- A 50 mm focusing lens lies on a shoulder in a laser head's barrel. This part passes the push of a rubber ring on to the lens and keeps it there.
- Datum: that shoulder. Heights run from it toward the incoming beam.
- The lens's rim is 5 mm thick and flat over its outer 3 mm; inside that the glass bulges upward.
- The barrel's bore is 50 mm wide and ends at 20 mm.
- The housing's flat floor closes the stack at 21 mm.
- The O-ring, 45 × 2.5 mm, lies against that floor and should be squeezed by a fifth.
- A 28.5 mm beam of 4 kW passes through the middle; stray light may strike the part.
- It must shed no particles, and leave the glass unstressed.
- 400 a year.

The height follows from the stack. Of 21 mm, the lens takes 5 and the squeezed ring 2.5 × 0.8 = 2.0, so 14 mm are left for the spacer. The rubber takes up tolerances, and no hard part clamps the glass.

The bore is 44 mm, so the ring presses only on the flat rim and stays off the bulge. That is also well outside the 28.5 mm beam. An outside of 49.8 mm slides into the barrel with 0.2 mm of play and can't move off the rim. The wall of 2.9 mm carries the O-ring over its width.

Stray laser light rules out plastic, which could char and foul the lens. Aluminium 6061 is turned from tube, since most of a solid bar would become chips. All edges have 0.3 mm chamfers, so that none chips the glass or cuts the rubber, and the ring is anodised.

CAD program (FreeCAD, mm):

```python
"""Focus spacer. z = 0 is its face on the lens, 5 mm above the barrel's shoulder; z points toward the incoming beam."""

import FreeCAD as App
import Part
from FreeCAD import Vector

bore = 44
outside = 49.8
z0, z1 = 0, 14
edge = 0.3

base = Vector(0, 0, z0)
ring = Part.makeCylinder(outside / 2, z1 - z0, base).cut(Part.makeCylinder(bore / 2, z1 - z0, base))
rims = [e for e in ring.Edges if isinstance(e.Curve, Part.Circle)]

result = ring.makeChamfer(edge, rims)
Part.show(result)
```
